- Drives the output wheel of a steering servo, so it sees the highest tooth load in the train.
- Datum: its lower end face, level with the end of another gear on the same pin. The upper bush face is at 7.6 mm; leave 0.3 mm of float.
- Output wheel: aluminium, 31 teeth, module 0.5, cut at 20°, profile shift +0.26, at 10.8 mm centres, up to 4.6 mm. Ratio 31:11.
- It turns on a bronze liner, 2.97 mm outside, bonded in with a gap of 0.03 on the diameter.
- A hardened wheel sits on it from 5.1 to 7.1. From below, that wheel has a round seat, 6.18 across and 1.1 deep, then eleven grooves, 5.9 across and 1.0 wide, round a 5.0 hole.
- A turning bell, 9.4 across, stands 9.0 mm away.
- 0.39 N m at stall, for seconds; 244 rpm unloaded.
- 50,000 a year.

At stall the teeth carry 385 N mm / 2.83 mm = 136 N. Case-hardening steel gives them a hard flank over a tough core. The part is turned and hobbed, hardened, then ground where it fits its neighbours.

Eleven teeth with a shift of +0.4 have thick roots, and the centres of 10.8 mm make them work at 24°. The root circle is 4.65 mm, so 0.8 mm of steel remains round the 3.0 mm bore. The tips, 6.9 mm across, clear the bell by 0.85 mm.

The length of 7.3 mm leaves the float. Over the last 1.1 mm at the wheel's end the teeth are turned down to 5.8 mm, and they drive the wheel through its grooves with 0.08 mm of play at the flanks and 0.1 mm across the tips. Two hard pieces can't correct each other's teeth in a press fit, so the grip is on a ground step instead: 6.2 mm across, 0.9 mm long, 0.02 mm tight. The shoulder beside it sets the wheel's height.

The part in CadQuery (millimetres):

```python
"""Third pinion, drawn upside down: z = 0 is its upper end face, at the wheel's end, and the brief's datum is at z = 7.3."""

import math
import cadquery as cq

PRESSURE_ANGLE = 20
SHIFT = 0.4
LAST_BACKLASH = 0.025
THIRD_PINION = (0.5, 11, SHIFT, LAST_BACKLASH)
EDGE = 0.1  # chamfer on turned edges
LINER_SEAT_D = 3
LARGE_STUB = (5.8, 5, 1)
STEP_D = 6.2
STEP_L = 0.9
THIRD_PINION_L = 7.3
THIRD_STUB_L = 2.2


def tan(degrees):
    return math.tan(math.radians(degrees))


def tip_d(gear):
    module, teeth, shift, _ = gear
    return module * (teeth + 2 + 2 * shift)


def gear_outline(gear, z=0):
    """Involute teeth, 2.25 modules deep, the first one on +x."""
    module, teeth, shift, backlash = gear
    pitch_r, tip_r = module * teeth / 2, tip_d(gear) / 2
    root_r, base_r = tip_r - 2.25 * module, pitch_r * math.cos(math.radians(PRESSURE_ANGLE))
    thickness = module * (math.pi / 2 + 2 * shift * tan(PRESSURE_ANGLE)) - backlash

    def involute(r):
        angle = math.acos(min(base_r / r, 1))
        return math.tan(angle) - angle

    def polar(r, angle):
        return r * math.cos(angle), r * math.sin(angle)

    def flank(r, tooth, side):
        angle = 2 * math.pi * tooth / teeth + side * (thickness / 2 / pitch_r + involute(pitch_r) - involute(r))
        return polar(r, angle)

    foot_r = max(root_r, base_r)
    middle_r = (foot_r + tip_r) / 2
    outline = cq.Workplane("XY", origin=(0, 0, z)).moveTo(*flank(root_r, 0, -1))
    for tooth in range(teeth):
        if foot_r > root_r:
            outline = outline.lineTo(*flank(foot_r, tooth, -1))
        outline = (
            outline.threePointArc(flank(middle_r, tooth, -1), flank(tip_r, tooth, -1))
            .threePointArc(polar(tip_r, 2 * math.pi * tooth / teeth), flank(tip_r, tooth, 1))
            .threePointArc(flank(middle_r, tooth, 1), flank(foot_r, tooth, 1))
        )
        if foot_r > root_r:
            outline = outline.lineTo(*flank(root_r, tooth, 1))
        outline = outline.threePointArc(
            polar(root_r, 2 * math.pi * (tooth + 0.5) / teeth), flank(root_r, tooth + 1, -1)
        )
    return outline.close()


def pinion_blank(gear, length, stub_d, stub_l, step_d):
    """The turned outline of a pinion from z = 0 up, as (diameter, z); the stub is at the lower end."""
    d = tip_d(gear)
    return [
        (stub_d - 4 * EDGE, 0),
        (stub_d, 2 * EDGE),
        (stub_d, stub_l - STEP_L - 2 * EDGE),
        (step_d, stub_l - STEP_L),
        (step_d, stub_l),
        (d, stub_l),
        (d, length - EDGE),
        (d - 2 * EDGE, length),
    ]


gear = THIRD_PINION
length = THIRD_PINION_L
bore_d = LINER_SEAT_D
stub_d = LARGE_STUB[0]
stub_l = THIRD_STUB_L
step_d = STEP_D

# turned blank with its bore
blank = [(d + 0.002, z) for d, z in pinion_blank(gear, length, stub_d, stub_l, step_d)]
turned = (
    cq.Workplane("XZ")
    .polyline([(d / 2, z) for d, z in [(bore_d, 0), *blank, (bore_d, length)]])
    .close()
    .revolve(360, (0, 0), (0, 1))
)

result = gear_outline(gear).extrude(length).intersect(turned)
```
